A welding robot stands on a hollow steel pedestal. This part joins the pedestal to a concrete floor.

- Datum: the pedestal's vertical centre line and the floor.
- The pedestal's four walls are 8 mm steel sheet, welded on top. They form a square of 428 mm inside and 444 mm outside.
- Four M20 floor anchors hold the part. Their places are free, but their 37 mm washers must clear the walls and a fitter must reach them from above.
- Everything must stay within 600 mm square.
- An emergency stop tips the robot with about 3 kN m, in any direction. The robot weighs 3.5 kN.
- Indoors, with spatter and dust; hands touch the outer edge.
- 500 a year.

The anchors must stand outside the walls, yet close to them, because the plate bends between the two. I put them at the corners of a 498 mm square. The washers then clear the wall planes by 8.5 mm, and a 540 mm plate leaves about 10 mm of steel outside each 22 mm hole.

Tipping over a corner, one anchor pulls 3,000 / 0.704 = 4.3 kN. It acts 38 mm from the walls' corner. Over a 76 mm wide strip of 15 mm plate that gives about 57 MPa, well below the 235 MPa yield of S235, which also welds readily.

The plate is laser-cut, so the outline needs no tool, and the anchor holes are drilled. A 340 mm opening inside the walls saves 10.7 kg and still leaves 44 mm of plate inside them. The outer rim is chamfered 0.5 mm on both faces for the hands that meet it.

The model, in build123d:

```python
"""Riser floor plate."""

import math
from collections import namedtuple
from build123d import *

Holes = namedtuple("Holes", "axis mouth end d spots kind", defaults=["through"])  # through, flat, reamed, tapped, tapped through
PITCH = {3: 0.5, 4: 0.7, 5: 0.8, 6: 1, 8: 1.25, 10: 1.5, 12: 1.75, 16: 2}
CENTRE = [(0, 0)]


def polar(r, angle, at=(0, 0)):
    return at[0] + r * math.cos(math.radians(angle)), at[1] + r * math.sin(math.radians(angle))


def grid(us, vs):
    return [(u, v) for u in us for v in vs]


def oblong(u0, u1, v0, v1, r=0):
    return [(u0 + r, v0 + r, r), (u1 - r, v0 + r, r), (u1 - r, v1 - r, r), (u0 + r, v1 - r, r)]


def square(side, r=0):
    return oblong(-side / 2, side / 2, -side / 2, side / 2, r)


def rounded(*corners):
    """The outline of a polygon whose corners (u, v, radius) are rounded."""
    circles = []
    for k, (u, v, r) in enumerate(corners):
        back, on = ((Vector(*corners[j % len(corners)][:2]) - Vector(u, v)).normalized() for j in (k - 1, k + 1))
        sine = on.cross(back).Z
        centre = Vector(u, v) + (back + on) * (r / abs(sine))
        circles.append((centre.X, centre.Y, math.copysign(r, sine)))
    return circles


EDGE_BREAK = 0.5  # on cut edges that a hand meets
FLOOR_PLATE, FLOOR_T, FLOOR_VENT = square(540, 22), 15, 340
ANCHOR_HOLES = Holes("z", FLOOR_T, 0, 22, grid((-249, 249), (-249, 249)))
CUT = Mode.SUBTRACT


def spot(axis, at, level):
    return Vector({"x": (level, at[0], at[1]), "y": (at[0], level, at[1]), "z": (at[0], at[1], level)}[axis])


def along(axis, way=1):
    return spot(axis, (0, 0), way)


def plane(axis, level):
    return {"x": Plane.YZ.offset(level), "y": Plane.XZ.offset(-level), "z": Plane.XY.offset(level)}[axis]


def sense(start, end):
    return 1 if end > start else -1


def tangents(outline, inset=0):
    """For each circle of an outline: the start, middle and end of its arc, and the end of the straight that follows."""
    circles = [(u, v, r - inset) for u, v, r in outline]
    pairs = list(zip(circles, circles[1:] + circles[:1]))
    normals = [math.degrees(math.atan2(b[1] - a[1], b[0] - a[0]) - math.acos((a[2] - b[2]) / math.dist(a[:2], b[:2]))) for a, b in pairs]
    runs = []
    for k, (a, b) in enumerate(pairs):
        sweep = (normals[k] - normals[k - 1]) % 360 - (360 if a[2] < 0 else 0)
        runs.append([polar(a[2], normals[k - 1] + sweep * share, a) for share in (0, 0.5, 1)] + [polar(b[2], normals[k], b)])
    return runs


def sketch(axis, level, outline, inset=0):
    with BuildSketch(plane(axis, level)) as drawn:
        if len(outline) == 1:
            with Locations(outline[0][:2]):
                Circle(outline[0][2] - inset)
        else:
            with BuildLine():
                for start, middle, end, following in tangents(outline, inset):
                    if math.dist(start, end) > 1e-6:
                        ThreePointArc(start, middle, end)
                    if math.dist(end, following) > 1e-6:
                        Line(end, following)
            make_face()
    return drawn.sketch.face()


def pad(axis, outline, start, end, mode=Mode.ADD, inset=0):
    extrude(sketch(axis, start, outline, inset), abs(end - start), dir=along(axis, sense(start, end)), mode=mode)


def disc(axis, d, start, end, spots=CENTRE, mode=Mode.ADD):
    extrude([sketch(axis, start, [(*at, d / 2)]) for at in spots], abs(end - start), dir=along(axis, sense(start, end)), mode=mode)


def revolved(axis, profile, spots):
    """Revolves a profile of (radius, level) corners about each spot; a third number rounds that corner."""
    corners = [(*corner, 0)[:3] for corner in profile]
    if sum(a[0] * b[1] - a[1] * b[0] for a, b in zip(corners, corners[1:] + corners[:1])) < 0:
        corners.reverse()
    with BuildPart() as turned:
        revolve(sketch("y", 0, rounded(*corners)), Axis.Z)
    upright = {"x": Rot(0, 90, 0), "y": Rot(-90, 0, 0), "z": Rot(0, 0, 0)}[axis]
    return [Pos(spot(axis, at, 0)) * upright * turned.part.solid() for at in spots]


def break_edges(part, axis, *levels):
    """Chamfers the outer rim of the flat face at each level."""
    faces = [face for face in part.faces().filter_by(plane(axis, 0)) if any(abs(face.center().dot(along(axis)) - level) < 1e-4 for level in levels)]
    chamfer([edge for face in faces for edge in face.outer_wire().edges()], EDGE_BREAK)


def tap_drill(d):
    return d - PITCH[d]


def pilot_hole(holes):
    """The drill's size, and how far it runs on, under a blind thread or a reamed hole."""
    return (tap_drill(holes.d), 2 * PITCH[holes.d]) if holes.kind == "tapped" else (holes.d - (0.25 if holes.d > 10 else 0.1), 1)


def drill(*patterns, mode=CUT):
    cutters = []
    for holes in patterns:
        way, r = sense(holes.mouth, holes.end), holes.d / 2
        profile = [(0, holes.mouth), (r, holes.mouth), (r, holes.end), (0, holes.end)]
        if holes.kind in ("tapped", "reamed"):
            d, extra = pilot_hole(holes)
            profile[3:] = [(d / 2, holes.end), (d / 2, holes.end + way * extra), (0, holes.end + way * (extra + 0.18 * d))]
        cutters += revolved(holes.axis, profile, holes.spots)
    add(cutters, mode=mode)


with BuildPart() as plate:
    pad("z", FLOOR_PLATE, 0, FLOOR_T)
    break_edges(plate, "z", 0, FLOOR_T)
    disc("z", FLOOR_VENT, 0, FLOOR_T, mode=CUT)
    drill(ANCHOR_HOLES)

result = plate.part
```
